Two angular contact bearings, 17 × 30 × 7 mm, carry the swivel of a small handling arm. They stand back to back, 10 mm apart, on a 17.01 mm journal. I need the ring that keeps their inner rings apart.

A screw at the journal's end pulls the stack together with about 4 kN, and that closes the bearings' preload. The preload is right only if this ring is exactly as long as the one between the outer rings. That other ring has a 25.6 mm bore, stands still and surrounds yours, which turns with the journal through 90° and back.

Touch the bearings only on their inner rings, whose faces reach out to 21 mm diameter; beyond that come the seals. The space is closed and dry. 300 a year.

Length is what counts here. I turn the ring from C45 and grind its faces in one setting with its outer partner, so both come out equal, whatever the last micrometres of the 10 mm are.

The bore is 17.1 mm, which slips over the journal without a press. The outside is 25 mm and leaves 0.3 mm all round to the standing ring. A face that wide would touch the seals, so both ends taper at 45° to a 21 mm land.

With the bore's edges broken by 0.3 mm, the land runs from 17.7 to 21 mm: 100 mm². At 4 kN that is 40 MPa, well within plain C45, so I don't harden it.

CAD program (build123d, mm):

```python
"""Inner spacer."""

from build123d import *

SMALL_BREAK = 0.3
JOURNAL_SHOULDER_D = 21
BEARING_GAP = 10
INNER_SPACER = (17.1, 25)


def half_section(points):
    """The sketch of a turned piece, from (radius, z) points."""
    with BuildSketch(Plane.XZ, mode=Mode.PRIVATE) as sketch:
        with BuildLine():
            Polyline(*points, close=True)
        make_face()
    return sketch.sketch


def spacer_profile(bore, d, face_d):
    """The faces, out to face_d, bear on one ring of each bearing."""
    side = [(bore / 2, SMALL_BREAK), (bore / 2 + SMALL_BREAK, 0), (face_d / 2, 0), (d / 2, (d - face_d) / 2)]
    return [*side, *[(r, BEARING_GAP - z) for r, z in reversed(side)]]


INNER_SPACER_PROFILE = spacer_profile(*INNER_SPACER, JOURNAL_SHOULDER_D)

with BuildPart() as spacer:
    revolve(half_section(INNER_SPACER_PROFILE), Axis.Z)

result = spacer.part
```
